Ten thin wires, up to 1.2 mm thick, and a 2 mm camera lead come up through a turning tube in the middle of a robot's wrist joint and spread out over a fixed circuit board. Design what keeps them off the moving parts and holds them still, so that all the twist, 175° each way, stays in the tube. From the board's top: the tube, 8.2 mm in bore, ends in an encoder ring 26 mm across, which turns at 1.5 to 5.5 mm height. The cap's inside is at 12.9 mm. Three M2.5 fixing points lie on a 48.5 mm circle at 45°, 165° and 285°, and the wires leave toward 0°, 90° and 215°. 300 a year.

The wires must never touch the ring, so a fixed disc covers it: 27 mm across, 2 mm thick and 0.5 mm above it. The hole in its middle is 7.2 mm, narrower than the tube, and its upper edge is rounded to 1.9 mm. The wires therefore bear on this smooth, still edge and not on the turning one.

Three arms run out to posts 8 mm tall, which stand on the board at its fixing points, so the board's own screws hold the plate as well. Toward each of the three exits stands a small bridge, 10 mm wide and 2.8 mm high inside, to which the wires are tied. That is what stops the twist from travelling further. The bridges end 12 mm above the board, 0.9 mm under the cap.

Bridges, arms and posts in one piece suit PA12 powder printing, with no tool for 300 a year. Tumbling smooths the surface for the wires.

The part in FreeCAD (millimetres):

```python
"""Small cable plate. It is drawn in its place in the joint: the board's top lies at z = 50.1."""

import FreeCAD as App
import Part
from FreeCAD import Vector

CLEAR = {2.5: 2.9}
BOARD_T = 1.6
READER = (5, 5, 1)
RING_T = 4
RING_GAP = 0.5
PLUG_ANGLES = {"window": 0, "tube": 90, "tube signal": 215}  # on a driver board
STANDOFF_ANGLE = 45
CABLE_PLATE_T = 2
CABLE_PLATE_LIP = 0.5
CABLE_ARM = 5
CABLE_BRIDGE = (2.5, 10, 2.8)
CABLE_BRIDGE_WALL = 1.2

tube = (10.2, 1)
m = 2.5
ring = (15, 26)
board_pcd = 48.5

z_board = 48.5
z_output_ring = z_board + BOARD_T + READER[2] + RING_GAP
z_wires = z_output_ring + RING_T + RING_GAP + CABLE_PLATE_T
tube_bore = tube[0] - 2 * tube[1]


def turn(shape, angle):
    return shape.rotated(Vector(0, 0, 0), Vector(0, 0, 1), angle)


def top_circle(shape, radius):
    return [e for e in shape.Edges
            if isinstance(e.Curve, Part.Circle)
            and abs(e.Curve.Radius - radius) < 0.001
            and abs(e.CenterOfMass.z - z_wires) < 0.001]


mouth, rim, low = tube_bore / 2 - CABLE_PLATE_LIP, ring[1] / 2 + RING_GAP, z_wires - CABLE_PLATE_T
(thick, wide, high), wall = CABLE_BRIDGE, CABLE_BRIDGE_WALL

guide = Part.makeCylinder(rim, CABLE_PLATE_T, Vector(0, 0, low))
guide = guide.cut(Part.makeCylinder(mouth, CABLE_PLATE_T + 2, Vector(0, 0, low - 1)))
guide = guide.makeFillet(CABLE_PLATE_T - 0.1, top_circle(guide, mouth))
guide = guide.makeFillet(1, top_circle(guide, rim))

# three arms, and their posts on the board
board_top = z_board + BOARD_T
tall = z_wires - board_top
arm = Part.makeBox(board_pcd / 2 - rim + 2, CABLE_ARM, CABLE_PLATE_T, Vector(rim - 2, -CABLE_ARM / 2, low))
post = Part.makeCylinder(m + 0.75, tall, Vector(board_pcd / 2, 0, board_top))
hole = Part.makeCylinder(CLEAR[m] / 2, tall + 1.2, Vector(board_pcd / 2, 0, board_top - 0.6))
standoff_angles = [STANDOFF_ANGLE + 120 * k for k in range(3)]

bridge = Part.makeBox(thick, wide + 2 * wall, high + wall, Vector(rim - 4 - thick / 2, -wide / 2 - wall, z_wires))
bridge = bridge.cut(Part.makeBox(thick + 2, wide, high + 1, Vector(rim - 5 - thick / 2, -wide / 2, z_wires - 1)))

pieces = [turn(piece, angle) for angle in standoff_angles for piece in (arm, post)]
pieces += [turn(bridge, angle) for angle in PLUG_ANGLES.values()]
guide = guide.multiFuse(pieces)
guide = guide.cut([turn(hole, angle) for angle in standoff_angles])

result = guide.removeSplitter()
Part.show(result)
```
